On a vibratory feeder the bowl must sit flat on its drive, always at the same angle, and the drive must be closed from above. One part does both.

Datum: the drive's axis, heights from the deck.

- Below it lies the spring carrier, a disc of radius 88 from height 109 to 117, with a hub Ø39.9 that rises to 127 and centres the bowl. Four M5 threads in the disc at radius 73, at 0, 90, 180 and 270°.
- The bowl's foot rests at height 124, on a ring from Ø120 to Ø144, pressed down with 3 kN. Over each of the four M5 threads it has a notch, Ø10 and 6 high.
- A 5 x 16 dowel at radius 55, 45°, standing on the carrier, sets the bowl's angle.
- The drive's shroud, Ø190 outside, ends at height 106. The part swings 0.2° and lifts 0.1, 100 times a second, and mustn't touch it.
- Every gram swings with the bowl.
- Quantity: 200 a year.

It shakes with the bowl, so it is aluminium. It is round, so it is turned from a sawn disc of 6061 and then drilled in a jig.

The plate is 7 thick, which fills the height between carrier and bowl. It lies flat on the carrier, so the two carry the 3 kN together. Its Ø40 bore slips over the hub with 0.1 to spare. A 0.5 chamfer underneath clears the hub's root.

A skirt, 6.5 thick, hangs 8 down round the carrier's rim and ends 3 above the shroud. That hides the joint and leaves far more than the 0.1 of lift. Outside it is Ø190 like the shroud, with a 6 chamfer on top.

Four M5 screws are countersunk, so their heads stay below the bowl's foot and need none of the room in its notches. The dowel's hole is reamed 0.02 under size for a press fit, and the pin stands 9 proud for the bowl. There is also a Ø4 blind hole near the rim, for a spanner's pin. It starts on the chamfer's slope, where a drill would run off, so it is cut with an end mill.

The model, in FreeCAD:

```python
"""Top plate."""

import math

import FreeCAD as App
import Part
from FreeCAD import Vector


def sin(degrees):
    return math.sin(math.radians(degrees))


def cos(degrees):
    return math.cos(math.radians(degrees))


def polar(radius, angle):
    return radius * cos(angle), radius * sin(angle)


CLEAR = {3: 3.4, 4: 4.5, 5: 5.5, 6: 6.6, 8: 9, 10: 11, 12: 13.5}
SUNK_HEAD = 2.24  # ISO 10642: head over thread diameter
DOWEL_PRESS = 0.02  # a dowel's tight hole is reamed so much under size
DRIVE_R = 95
TOP_Z, CARRIER_T, CARRIER_R, TOP_CHAMFER = (109, 124), 8, 88, 6
TOP_SCREWS = [Vector(*polar(73, angle), TOP_Z[1]) for angle in range(0, 360, 90)]
SPANNER_HOLE = [Vector(*polar(DRIVE_R - 4, -121), TOP_Z[1])], 4, 5.5
SPIGOT_D = 40
BOWL_PIN, BOWL_PIN_L = Vector(*polar(55, 45), TOP_Z[0] + CARRIER_T), 16  # sets the bowl's angle


def turned(points):
    """A solid of revolution about Z from closed (radius, z) points."""
    corners = [Vector(x, 0, z) for x, z in points]
    profile = Part.Face(Part.makePolygon(corners + corners[:1]))
    return profile.revolve(Vector(0, 0, 0), Vector(0, 0, 1), 360)


def drill(seats, d, depth):
    return [Part.makeCylinder(d / 2, depth, seat - Vector(0, 0, depth)) for seat in seats]


def boss(seats, d, height):
    return [Part.makeCylinder(d / 2, height, seat) for seat in seats]


def countersink(seats, d, depth):
    head = (SUNK_HEAD - 1) * d / 2
    cones = [Part.makeCone(d / 2, SUNK_HEAD * d / 2, head, seat - Vector(0, 0, head)) for seat in seats]
    return drill(seats, CLEAR[d], depth) + cones


(low, top), hollow, bore, skirt = TOP_Z, TOP_Z[0] + CARRIER_T, SPIGOT_D / 2, CARRIER_R + 0.5
plate = turned([
    (bore, top),
    (bore, hollow + 0.5),
    (bore + 0.5, hollow),
    (skirt, hollow),
    (skirt, low),
    (DRIVE_R, low),
    (DRIVE_R, top - TOP_CHAMFER),
    (DRIVE_R - TOP_CHAMFER, top),
])
holes = countersink(TOP_SCREWS, 5, top - hollow)
holes += drill(*SPANNER_HOLE)
holes += boss([BOWL_PIN], 5 - DOWEL_PRESS, BOWL_PIN_L)
for hole in holes:
    plate = plate.cut(hole)

result = plate.removeSplitter()
Part.show(result)
```
